A small closed gearbox drives one wheel of a toy robot, and each robot has two of them: 200,000 a year. The part wanted holds the motor and gears; a lid closes it.

Millimetres from the wheel's axle at the inside floor; x toward the motor, z toward the lid.
1. Axle: steel, 2 thick, from z −3.8 out through the lid. Its 3 mm collar starts at z 0.1.
2. Gear pins: steel, 1.5 × 12, at x 7.2 and 14, from z −1.85; the lid holds their other ends.
3. Gears turn within 5.8 of the axle and 5.4 of the pins, but only within 2.15 of the first pin below z 5.5 and of the second below z 7.8. The lowest are at z 0.7 on the axle, 0.5 on the first pin and 5 on the second.
4. Motor: a can 10 × 12 × 15 at x 20.8, shaft toward the lid, front face at z 4.7, with a 4 mm boss. It comes with its pinion, 4.24 across, on the shaft.
5. Lid: closes at z 9.5. Its screw bosses end at z 3, x −9.6 and 29.4; screws are 2 × 7.
6. The shoe holds the case by a 4.55 socket round the axle, below z −1.25. A second socket, round the lid's hub at x 14, keeps it from turning; a rib 7.3 from the motor's middle supports the motor's seat from z −1.7 down, and a post at z −10.9 backs the motor.
7. Greased, on dusty floors; teeth push with up to 11 N.

If the axle runs directly in the case, a bearing is saved. Acetal slides well on greased steel and moulds accurately, so the whole case is acetal with 1.25 mm walls. Solid corners beside the motor would be up to 2.9 mm thick; they would shrink more than the walls and pull the motor's seat out of shape. So the block round the motor is cut back on the gears' side to a 1.2 mm wall round the can, and the two corners at the motor's end are rounded to 4 mm. That leaves about 2.1 mm at the thickest. At 5 mm, the seat's wall below the floor would stand out 0.1 mm past the corners and catch in the mould. The lid's designer is asked to round its two corners there to 4 mm as well; at 3 mm they would overhang by 0.4 mm.

The axle's bore is 2.1 mm. It extends into a 4.3 mm hub below the floor, which also locates the case in the shoe. The gear pins press into bores 0.015 mm tight and stop on a shoulder; a 1 mm hole runs on through it, so the mould's pin is held at both ends. The gear at x 14 sits high, so a post carries its pin up to z 4.85.

The motor goes in from below until its face meets a ledge. Only the last 1.8 mm of the seat grips the can, by 0.08 mm; the rest is clear, so it presses in easily and stands straight.

Inside, the walls keep 0.35 mm from the largest gear. The screws pass up through two lugs at z 3, so their heads stay within the case's height.

The model, in OpenSCAD:

```openscad
// Gearcase.

$fn = 96;
eps = 0.01;

DRAFT = 1;
PIN_DRAFT = 0.8;
PLAY = 0.1;
CLEAR_D = 2.2;
BOSS_D = 4;
MODULE = 0.4;
PINION_TEETH = 8;
WHEEL_TEETH = 26;
OUTPUT_TEETH = 28;
SECOND_X = MODULE * (PINION_TEETH + OUTPUT_TEETH) / 2;
FIRST_X = SECOND_X + MODULE * (PINION_TEETH + WHEEL_TEETH) / 2;
MOTOR_X = FIRST_X + MODULE * (PINION_TEETH + WHEEL_TEETH) / 2;
FACE_W = 1.5;
OUTPUT_W = 4;
OUTPUT_Z = 0.7;
SECOND_Z = 0.5;
FIRST_Z = 5;
GEAR_GAP = 0.8;  // between wheels that overlap: twice their end plays
SECOND_WHEEL_Z = OUTPUT_Z + OUTPUT_W + GEAR_GAP;
FIRST_WHEEL_Z = SECOND_WHEEL_Z + FACE_W + GEAR_GAP;
CASE_DEPTH = FIRST_WHEEL_Z + FACE_W + 2 * PLAY;
CASE_WALL = 1.25;
CASE_R = 7.4;
CASE_CORNER_R = 4;
MOTOR_SEAT_Z = -5;
HUB_D = 4.4;
HUB_Z = -3.8;
CASE_SCREWS = [-9.6, 29.4];
CASE_LUG_Z = 3;
AXLE_D = 2;
GEAR_PIN_D = 1.5;
GEAR_PIN_L = 12;
GEAR_PIN_TIGHT = 0.015;
GEAR_PIN_Z = CASE_DEPTH + 0.65 - GEAR_PIN_L;
MOTOR_W = 12;
MOTOR_T = 10;
MOTOR_Z = FIRST_Z - 0.3;
MOTOR_TIGHT = 0.08;

module up(x, z) {
    translate([x, 0, z]) children();
}

module down(x, z) {
    translate([x, 0, z]) mirror([0, 0, 1]) children();
}

// A round boss or pin of diameter d at its start, which widens by its draft.
module rod(d, length, taper = 0) {
    cylinder(h = length, r1 = d / 2, r2 = d / 2 + length * tan(taper));
}

// The chamfer at the mouth of a bore.
module lead_in(d, size = 0.3) {
    translate([0, 0, -eps]) rod(d + 2 * (size + eps), size + 0.05 + eps, -45);
}

// The case's outline drawn out; with a positive taper it narrows on the way, with a negative one it widens.
module case_block(length, inset = 0, taper = 0) {
    corner_x = MOTOR_X + MOTOR_T / 2 + CASE_WALL - CASE_CORNER_R;
    corner_y = CASE_R - CASE_CORNER_R;
    hull()
        for (c = [[0, 0, CASE_R], [corner_x, -corner_y, CASE_CORNER_R], [corner_x, corner_y, CASE_CORNER_R]])
            translate([c[0], c[1], 0]) rod(2 * (c[2] - inset), length, -taper);
}

module case_plate() {
    case_block(CASE_WALL);
    hull()
        for (x = CASE_SCREWS)
            up(x, 0) rod(BOSS_D + 0.6, CASE_WALL);
}

// The motor's can, a cylinder with two flats, its sides moved outward by grow.
module can(grow, length, taper = 0) {
    start = MOTOR_T / 2 + grow;
    end = start - length * tan(taper);
    intersection() {
        rod(MOTOR_W + 2 * grow, length, -taper);
        rotate([90, 0, 0])
            linear_extrude(height = 20, center = true)
                polygon([[-start, 0], [start, 0], [end, length], [-end, length]]);
    }
}

module motor_seat(grow, top, bottom, taper = 0) {
    down(MOTOR_X, top) can(grow, top - bottom, taper);
}

module shell() {
    difference() {
        union() {
            up(0, CASE_LUG_Z - CASE_WALL) case_plate();
            up(0, CASE_LUG_Z) case_block(CASE_DEPTH - CASE_LUG_Z, taper = PIN_DRAFT);
            down(0, CASE_LUG_Z - CASE_WALL) case_block(CASE_LUG_Z, taper = PIN_DRAFT);
        }
        case_block(CASE_DEPTH + eps, CASE_WALL, -PIN_DRAFT);
    }
}

// the ledge that the motor's face bears on
module ledge() {
    difference() {
        up(0, -eps) intersection() {
            case_block(MOTOR_Z + 1.1 + eps, 0.5);
            up(MOTOR_X, 0) can(1.2, MOTOR_Z + 1.1 + eps);  // only a wall round the can, so that it shrinks like the others
        }
        up(FIRST_X, MOTOR_Z) rod(5, 3);
    }
}

difference() {
    union() {
        shell();
        motor_seat(1.2, -0.5, MOTOR_SEAT_Z, PIN_DRAFT);
        ledge();
        down(FIRST_X, FIRST_Z - 0.15) rod(3.4, FIRST_Z, PIN_DRAFT);
        down(SECOND_X, SECOND_Z - 0.15) rod(3, 1);
        for (p = [[0, HUB_Z], [SECOND_X, GEAR_PIN_Z - 1], [FIRST_X, GEAR_PIN_Z - 1]])
            up(p[0], p[1]) rod(HUB_D - 0.1, -p[1] - 0.5, DRAFT);
    }

    motor_seat(-MOTOR_TIGHT / 2, MOTOR_Z, MOTOR_Z - 2.3 - eps);
    motor_seat(-0.1, MOTOR_Z - 1.6, MOTOR_Z - 2.3 - eps, -14);  // lead-in
    motor_seat(0.1, MOTOR_Z - 2.3, MOTOR_SEAT_Z - 1, -PIN_DRAFT);
    up(MOTOR_X, 0) rod(4.6, CASE_DEPTH);

    up(0, HUB_Z - eps) rod(AXLE_D + PLAY, 6);
    down(0, -2.4) rod(AXLE_D + 0.3, 2, DRAFT);
    down(0, 0) lead_in(AXLE_D + PLAY, 0.15);

    // the pins stop on a shoulder; the mould's pin runs on through it, and is held at both ends
    for (p = [[SECOND_X, SECOND_Z], [FIRST_X, FIRST_Z]]) {
        up(p[0], GEAR_PIN_Z) rod(GEAR_PIN_D - GEAR_PIN_TIGHT, 8);
        up(p[0], GEAR_PIN_Z - 1 - eps) rod(1, 2);
        down(p[0], p[1] - 0.15) lead_in(GEAR_PIN_D, 0.2);
    }

    for (x = CASE_SCREWS)
        down(x, CASE_LUG_Z + eps) rod(CLEAR_D, CASE_WALL + 2 * eps);
}
```
